Toy truck wheels that must grip a wooden floor and run quietly need a tyre for an existing hard rim. Take the rim's middle plane and axis as the datum.

- Rim seat: 23.5 mm across and 13.4 mm wide, between flanges 26 mm across. In its middle is a channel 18.5 mm across and 2.5 mm wide.
- Rolling diameter: 44 mm.
- The cab's wheel arch has a 25 mm radius, and the truck's body can come within 9 mm of the middle plane.
- It must stay on under a 90 N sideways pull and carry a 100 N lean. Children under three will chew it.
- It should look like a truck tyre.
- Annual quantity: 120,000.

A solid TPE ring of 70 Shore A grips the floor and holds the rim harder than a thin hollow tyre would. Its bore is 22.5 mm, so it is stretched about 4 percent on the seat. A bead 2.3 mm wide drops into the channel, also 0.5 mm tight in radius. To fit it, the bead must stretch over the 26 mm flange, so the tyre is wetted and pushed on from a cone. The 90 N pull is to be tested, as peeling from one side is the easier way off.

The tread has two staggered rows of 16 lugs, 2 mm deep. Their flanks slope 30 degrees to help the four tread segments of the mould draw. A raised ring on each sidewall brings the width to 16 mm, 1 mm short of the body at its closest.

The thick section cools slowly and may sink a little, the price of its hold.

The part in CadQuery (millimetres):

```python
"""Tyre."""

from math import radians, sqrt, tan
import cadquery as cq

TYRE_R, TYRE_HALF, SHOULDER_R = 22, 7.7, 16.5
CARCASS_R, CROWN_HALF, LUG_HALF = 20, 6.5, 7.4
RIDGE_R, RIDGE_WIDE = 15.5, 1  # a raised ring on each sidewall, which falls from there to the rim
STRETCH, BEAD_PLAY = 0.5, 0.1  # the solid tyre is this much tighter than the rim's seat; its bead keys into the rim's channel
LUGS, LUG_SWEEP, LUG_TIP, LUG_HEEL, LUG_OVER, LUG_DRAFT = 16, 6.5, 1.2, 2, 0.5, 30  # the lugs' flanks slope, to leave a mould of four segments
RIM_R = 13
RIM_HALF = 8
FLANGE_T = 1.3
DISH_R = 9.75
RIM_WALL = 2
BORE_TAPER = 0.1
SEAT_R, SEAT_HALF = DISH_R + RIM_WALL, RIM_HALF - FLANGE_T
CHANNEL_R, CHANNEL_HALF = 9.25, 1.25


def mirrored(points):
    """The corners (r, z) of a wheel's section, on the other side of the tread's middle."""
    return [(r, -z) for r, z in points]


def crowned(radius, *inner):
    """A section of the tyre: a crowned tread, and the corners that lead inward from its edge."""
    edge = sqrt(radius**2 - CROWN_HALF**2)
    return (
        cq.Workplane("XZ")
        .moveTo(edge, -CROWN_HALF)
        .threePointArc((radius, 0), (edge, CROWN_HALF))
        .polyline([*inner, *mirrored(reversed(inner))], includeCurrent=True)
        .close()
    )


def lug(side):
    """A bar of the tread, which spreads toward its root."""

    def outline(r):
        tip, heel = (wide / 2 + (TYRE_R - r) * tan(radians(LUG_DRAFT)) for wide in (LUG_TIP, LUG_HEEL))
        return [(LUG_SWEEP / 2 - tip, -side * LUG_OVER), (LUG_SWEEP / 2 + tip, -side * LUG_OVER),
                (heel - LUG_SWEEP / 2, side * RIM_HALF), (-heel - LUG_SWEEP / 2, side * RIM_HALF)]

    root = SHOULDER_R - 1
    return (
        cq.Workplane("XZ", origin=(0, -TYRE_R, 0))
        .polyline(outline(TYRE_R)).close()
        .workplane(offset=root - TYRE_R)
        .polyline(outline(root)).close()
        .loft(ruled=True)
    )


tyre = cq.Workplane()
for side in (1, -1):  # two staggered rows of lugs, each from just over the middle back to the shoulder
    bar = lug(side)
    for i in range(LUGS):
        tyre = tyre.union(bar.rotate((0, 0, 0), (0, 0, 1), (side * 90 + i * 360) / LUGS))
tyre = tyre.intersect(crowned(TYRE_R, (CARCASS_R, LUG_HALF), (SHOULDER_R, LUG_HALF)).revolve())

ridge = [(RIDGE_R + RIDGE_WIDE / 2, TYRE_HALF), (RIDGE_R + RIDGE_WIDE / 2, RIM_HALF), (RIDGE_R - RIDGE_WIDE / 2, RIM_HALF)]
bore, bead = SEAT_R - STRETCH, CHANNEL_HALF - BEAD_PLAY
carcass = crowned(
    CARCASS_R, (SHOULDER_R, TYRE_HALF), *ridge, (RIM_R, SEAT_HALF),
    (bore + BORE_TAPER, SEAT_HALF), (bore, bead), (CHANNEL_R - STRETCH, bead),
).revolve()

result = tyre.union(carcass)
```
